In the linkage over a thumb's end joint, one short link turns by exactly the joint's angle and drives the sensor's shaft; 200 a year are needed for a sensing glove. Its hub sits at the origin between fork cheeks 8.2 mm apart, on a flatted 3 mm shaft clamped between bearing rings 7.4 mm apart and 4.2 mm across, with the bearings' shields set back 0.15 mm from the rings' faces, and the link must swing from 45° to 140° from the fork's X axis, stopped at both ends by the fork's floor, a flat at y = -3.2. At 20 mm from the hub a coupler with cheeks 8.2 mm apart holds it by a 1.99 mm pin in two flanged bushes (4 mm outside, flanges 0.5 mm thick), and a 10 N push on the thumb's tip brings 0.32 N·m to either stop.

The link has to carry 0.32 N·m from its pin to a stop 20 mm away without disturbing the angle that it reports. Milled 7075-T6 is stiff and takes a reamed bush seat in a 5.6 mm barrel, where only 0.8 mm of wall is left.

The stops are two ears on the hub. The one that meets the floor at 140° is centred 4.5 mm out and sees 78 N; the one for 45° is 3.6 mm out and sees 112 N.

Between the barrels a 3.8 mm window leaves two rails, 1.6 mm wide and 3 mm deep. At the window's inner end they see 0.26 N·m / 4.8 mm³ = 55 MPa.

The barrels are 7 mm wide, so the bush flanges bring the pinned end to 8.0 mm in its 8.2 mm room. At the hub, 4.5 mm shoulders reach out to 7.4 mm and touch only the inner rings. The bore's flat keys the shaft.

The part in build123d (millimetres):

```python
"""IP rear rocker."""

import math
from collections import namedtuple
from build123d import *

INNER = 3.5  # half the width of a barrel
GAP = 4.1  # half the room between two cheeks
OUTER = 5.9  # outer face of a fork's cheek
BAR = 3.0  # depth of a bar
BARREL_R = 2.8
WINDOW = 3.8  # between a rocker's two rails
WINDOW_END = 3.6  # from a pivot to the window
BLEND = 2.1  # inside corners, for a 4 mm cutter
BLOCK = 11.5
FLOOR = 3.2  # from a sensed pivot to the floor of its fork
SHORT_EAR = (3.6, 1.0)
LONG_EAR = (4.5, 1.4)
BLOCK_EAR = (5.6, 1.2)
NOSE_R = 1.2
LEAD_IN, FINE_LEAD_IN = 0.3, 0.2  # at the mouth of every seat
BEARING_WIDE = 3
BEARING_LIP = 0.8
RING_FACE = OUTER + BEARING_LIP - BEARING_WIDE  # from the middle of a fork to its bearings
SHAFT_SEAT = 3.0
SHAFT_FLAT = 1.3
SHOULDER_D = 4.5  # of the hub's shoulders, which touch the inner rings only
BUSH_D = 4.0
Stage = namedtuple("Stage", "back front rocker upper bend kink aim post swing skew web links side nose ears collar", defaults=((), (), 0))
THUMB_IP = Stage(12, 16.5, 20, 16, 8, 8, 132, 85, (45, 140), 220, (6.9, 9.9), ("IP rear rocker", "IP long rocker", "IP coupler", "IP top link", "Short link cover"), -1, ears=(LONG_EAR, SHORT_EAR))


def polar(length, angle):
    return Vector(length * math.cos(math.radians(angle)), length * math.sin(math.radians(angle)))


def belt(*discs):
    """The outline of a belt round discs (centre, radius), counter-clockwise."""
    discs = [(Vector(c), r) for c, r in discs]
    pairs = list(zip(discs, discs[1:] + discs[:1]))
    out = [math.degrees(math.atan2((b - a).Y, (b - a).X) - math.acos((ra - rb) / (b - a).length)) for (a, ra), (b, rb) in pairs]
    with BuildSketch() as outline:
        with BuildLine():
            for k, ((a, ra), (b, rb)) in enumerate(pairs):
                CenterArc(a, ra, out[k - 1], (out[k] - out[k - 1]) % 360)
                Line(a + polar(ra, out[k]), b + polar(rb, out[k]))
        make_face()
    return outline.sketch


def bar(a, b, deep=BAR):
    return belt((a, deep / 2), (b, deep / 2))


def discs(radius, *centres):
    with BuildSketch() as outline:
        with Locations(*centres):
            Circle(radius)
    return outline.sketch


def blended(*shapes, radius=BLEND):
    """The shapes as one outline, its inside corners rounded for the cutter."""
    with BuildSketch() as outline:
        add(shapes)
        offset(amount=radius)
        offset(amount=-radius)
    return outline.sketch


def hub(swing, ears=(BLOCK_EAR, BLOCK_EAR)):
    """A sensed hub, its link along X: the first ear meets the fork's floor at the top of the swing, the second at its bottom."""
    dips = [math.degrees(math.asin((FLOOR - radius) / reach)) for reach, radius in ears]
    with BuildSketch() as outline:
        for (reach, radius), angle in zip(ears, (180 + dips[0] - swing[1], -dips[1] - swing[0])):
            add(belt(((0, 0), BARREL_R), (polar(reach, angle), radius)))
    return outline.sketch


def slot(start, end, half=GAP, low=-FLOOR, high=BLOCK, radius=BLEND):
    """The room between two cheeks or rails, milled along Y."""
    with BuildPart() as room:
        with BuildSketch(Plane.XZ.offset(-high)):
            with Locations(((start + end) / 2, 0)):
                RectangleRounded(end - start, 2 * half, radius) if radius < half else SlotOverall(end - start, 2 * half)
        extrude(amount=high - low)
    return room.part


def windows(*pivots):
    """Between a rocker's rails, from pivot to pivot."""
    return [slot(Vector(a).X + WINDOW_END, Vector(b).X - WINDOW_END, WINDOW / 2, -BLOCK) for a, b in zip(pivots, pivots[1:])]


def revolved(*points):
    with BuildPart() as piece:
        with BuildSketch(Plane.XZ):
            Polygon(*points, align=None)
        revolve(axis=Axis.Z)
    return piece.part


def seats(d, *centres, half=INNER):
    """Reamed through holes with a lead-in at both mouths."""
    r = d / 2
    seat = revolved((0, -half), (r + LEAD_IN, -half), (r, LEAD_IN - half), (r, half - LEAD_IN), (r + LEAD_IN, half), (0, half))
    return [Pos(Vector(c)) * seat for c in centres or [(0, 0)]]


def keyed_bore(half, both=True):
    """A hub's bore: its flat looks along the link, and it has a lead-in at both mouths, or at the upper one."""
    mouth = SHAFT_SEAT / 2 + FINE_LEAD_IN
    lead_in = revolved((0, half - mouth), (mouth, half), (0, half))
    with BuildPart() as bore:
        with BuildSketch():
            Circle(SHAFT_SEAT / 2)
            add(rectangle(SHAFT_FLAT, SHAFT_SEAT, -SHAFT_SEAT, SHAFT_SEAT), mode=Mode.SUBTRACT)
        extrude(amount=half, both=True)
        add([lead_in, Rot(180, 0, 0) * lead_in][:1 + both])
    return bore.part


def shouldered(piece, frame=Pos()):
    """The piece with a hub's bore, and a shoulder on each face for an inner ring."""
    with BuildPart() as link:
        add(piece)
        extrude(discs(SHOULDER_D / 2, frame.position), amount=RING_FACE, both=True)
        add(frame * keyed_bore(RING_FACE), mode=Mode.SUBTRACT)
    return link.part


def rectangle(x0, x1, y0, y1):
    with BuildSketch() as outline:
        with Locations((x0, y0)):
            Rectangle(x1 - x0, y1 - y0, align=Align.MIN)
    return outline.sketch


stage = THUMB_IP

top = (stage.rocker, 0)
stop = hub(stage.swing, stage.ears) if stage.ears else belt(((stage.nose[0], 0), BAR / 2), ((stage.nose[0], NOSE_R - stage.nose[1]), NOSE_R))
with BuildPart() as link:
    extrude(blended(bar((0, 0), top), discs(BARREL_R, (0, 0), top), stop), amount=INNER, both=True)
    add(windows((0, 0), top) + seats(BUSH_D, top), mode=Mode.SUBTRACT)

result = shouldered(link.part)
```
